This small deck carries a camera drone's flight controller and keeps it clear of the airframe's vibration. One is needed per aircraft, 3,000 a year.

- Datum: the middle of the deck.
- It rides on four soft dampers at x = ±30, y = ±25 mm. Each has a neck 7 mm in diameter and 1.8 mm long between its shoulder and a 9.5 mm head. The head is squeezed through the deck by hand and must then be backed all round.
- The controller weighs 50 g and has M3 holes on a 30.5 mm square, centred on the datum.
- Landings reach 3 g.
- Used outdoors.

The load is only 0.5 N, or 1.5 N at 3 g, so the dampers set the thickness and the outline. I rout the plate from 2 mm carbon-fibre laminate. It is flat, and at this volume it needs no tool of its own.

At 2 mm the plate is 0.2 mm thicker than the damper's neck is long, so shoulder and head pinch it. The holes are 6.5 mm for a 7 mm neck, so the silicone sits tight and can't rattle.

A full rectangle would carry material between the dampers that does nothing. The outline is an X instead, with four ears. Each ear's edge stays about 5 mm from the hole's centre, just beyond the head's 4.75 mm radius, which leaves at least 1.7 mm of laminate round the hole. Outer corners have a 4.5 mm radius. Four 3.2 mm holes take the board's M3 screws. There is one more in the middle, and four small windows.

CAD program (FreeCAD, mm):

```python
"""Controller plate."""

import FreeCAD as App
import Part
from FreeCAD import Vector

PLATE_T = 2  # thickness of the laminate
CORNER_R = 1.2  # inside corners of routed windows
M3_HOLE = 3.2  # clears an M3 screw
STACK_PATTERN = 30.5  # 30.5 mm square face of flight controllers
CONTROLLER_OUTLINE = [(10.5, 4.5), (37.5, 24), (30, 32.5), (17.5, 19.5)]  # one quarter: notch, ear, side
CONTROLLER_R = 4.5
CONTROLLER_WINDOW = [(3, 4), (14, 11.5), (9.5, 15), (3, 15)]
DAMPER_PITCH = (60, 50)
DAMPER_HOLE = 6.5


def quarters(*points):
    """The points and their mirror images in both axes."""
    return sorted({(sx * x, sy * y) for x, y in points for sx in (1, -1) for sy in (1, -1)})


def rounded_prism(points, radius):
    """A plate-thick prism through these corners, with its upright edges rounded."""
    corners = [Vector(x, y, 0) for x, y in points]
    prism = Part.Face(Part.makePolygon(corners + corners[:1])).extrude(Vector(0, 0, PLATE_T))
    upright = [e for e in prism.Edges if abs(e.CenterOfMass.z - PLATE_T / 2) < 0.01]
    return prism.makeFillet(radius, upright)


def in_quarters(shape):
    """A shape and its mirror images in both axes."""
    pair = [shape, shape.mirror(Vector(0, 0, 0), Vector(0, 1, 0))]
    return pair + [s.mirror(Vector(0, 0, 0), Vector(1, 0, 0)) for s in pair]


def hole(diameter, x, y):
    """A cutter for a round hole through the plate."""
    return Part.makeCylinder(diameter / 2, PLATE_T + 2, Vector(x, y, -1))


side = [*CONTROLLER_OUTLINE, *[(-x, y) for x, y in reversed(CONTROLLER_OUTLINE)]]
windows = in_quarters(rounded_prism(CONTROLLER_WINDOW, CORNER_R))
plate = rounded_prism([*side, *[(-x, -y) for x, y in side]], CONTROLLER_R)
dampers = [hole(DAMPER_HOLE, x, y) for x, y in quarters((DAMPER_PITCH[0] / 2, DAMPER_PITCH[1] / 2))]
screws = [hole(M3_HOLE, x, y) for x, y in [(0, 0), *quarters((STACK_PATTERN / 2, STACK_PATTERN / 2))]]

result = plate.cut(windows + dampers + screws)
Part.show(result)
```
